Design the gear on the spindle motor's shaft. The motor stands on the milling head with its shaft pointing down; distances count downward from the shaft's shoulder. The shaft is 38 mm in diameter and 80 mm long. Its key is 10 mm wide, stands 3 mm proud and lies between 26 and 54 mm. The gear drives a 61-tooth wheel of module 2.5, which is 30 mm wide, lies between 30 and 60 mm, and turns on an axis 122.5 mm away. The motor gives 49.7 N m and runs at up to 2,970 rpm. The mesh has its own oil jet. At assembly the motor is lowered into place with the gear already on it, through a hole of 110 mm. We build 150 machines a year, each with one.

An axis distance of 122.5 mm at module 2.5 makes 98 teeth in all, so the pinion has 37. Across its tips it measures 97.5 mm and passes the 110 mm hole with 6 mm to spare all round.

The teeth run from 28 to 62 mm. They overlap the wheel by 2 mm at both ends, so small errors in height cost no tooth width. Above them a 62 mm hub reaches up to the shaft's shoulder and fixes the height.

The load is 49.7 N m / 46 mm = 1.1 kN, or about 1,100 / (30 x 2.5 x 0.38) = 39 N/mm2 at the tooth root. Speed is harder on the teeth: they pass at 14 m/s. They are therefore hobbed in 16MnCr5, case-hardened and ground.

The pinion hangs from the shaft. Its bore is ground to 37.98 mm for a tight fit, and an M6 set screw through the hub secures it.

CAD program (CadQuery, mm):

```python
"""Motor pinion."""

import math
import cadquery as cq

SNUG = 0.02  # N6 bores, for keyed hubs
BACKLASH = 0.05  # of the module, off each tooth
MOTOR_SEAT = 1680
HEAD_MODULE = 2.5
MOTOR_TEETH = 37
LAY_WHEEL_Z = 1620
KEY = {38: (10, 8, 5, 3.3)}  # DIN 6885: width, height, depth in shaft and hub


def polar(r, degrees):
    return (r * math.cos(math.radians(degrees)), r * math.sin(math.radians(degrees)))


def tooth_half(module, teeth, radius, backlash):
    """Half the angle, in degrees, that a 20 degree involute tooth spans at radius."""
    pitch, pressure = module * teeth / 2, math.radians(20)
    roll = math.acos(min(1, pitch * math.cos(pressure) / radius))
    return math.degrees((math.pi * module / 2 - backlash) / (2 * pitch) + math.tan(pressure) - pressure - math.tan(roll) + roll)


def toothed(plane, teeth, flank, root):
    """A wheel's outline from one flank, given as (radius, half angle) from foot to tip; a tooth lies on +x."""
    step = 360 / teeth
    wide, tip = flank[0][1], flank[-1][0]
    outline = plane.moveTo(*polar(root, -wide))
    for a in (k * step for k in range(teeth)):
        rising = [polar(r, a - half) for r, half in flank]
        falling = [polar(r, a + half) for r, half in reversed(flank)]
        outline = (
            outline.lineTo(*rising[0])
            .spline(rising[1:], includeCurrent=True)
            .threePointArc(polar(tip, a), falling[0])
            .spline(falling[1:], includeCurrent=True)
            .lineTo(*polar(root, a + wide))
            .threePointArc(polar(root, a + step / 2), polar(root, a + step - wide))
        )
    return outline.close()


def spur(plane, module, teeth):
    pitch = module * teeth / 2
    root, tip = pitch - 1.25 * module, pitch + module
    foot = max(root, pitch * math.cos(math.radians(20)))
    radii = [foot + (tip - foot) * share for share in (0, 0.12, 0.35, 0.65, 1)]
    return toothed(plane, teeth, [(r, tooth_half(module, teeth, r, BACKLASH * module)) for r in radii], root)


def keyed_bore(d, height, tight=0):
    width, _, _, depth = KEY[d]
    keyway = cq.Workplane("XY").box(d / 2 + depth, width, height, centered=(False, True, False))
    return cq.Workplane("XY").circle((d - tight) / 2).extrude(height).union(keyway)


PINION_SCREW = (0, 19 + 8, 14)


def make_pinion(module, teeth, bore, hub, face):
    """A motor's pinion, with its hub against the shaft's shoulder."""
    wheel = spur(cq.Workplane("XY", origin=(0, 0, face[0])), module, teeth).extrude(face[1] - face[0])
    return (
        wheel.union(cq.Workplane("XY").circle(hub / 2).extrude(face[0]))
        .cut(keyed_bore(bore, face[1], SNUG))
    )


gear = make_pinion(HEAD_MODULE, MOTOR_TEETH, 38, 62, (MOTOR_SEAT - LAY_WHEEL_Z - 32, MOTOR_SEAT - LAY_WHEEL_Z + 2))
screw = cq.Workplane("XZ", origin=PINION_SCREW).circle(6 / 2).extrude(10, both=True)

result = gear.cut(screw)
```
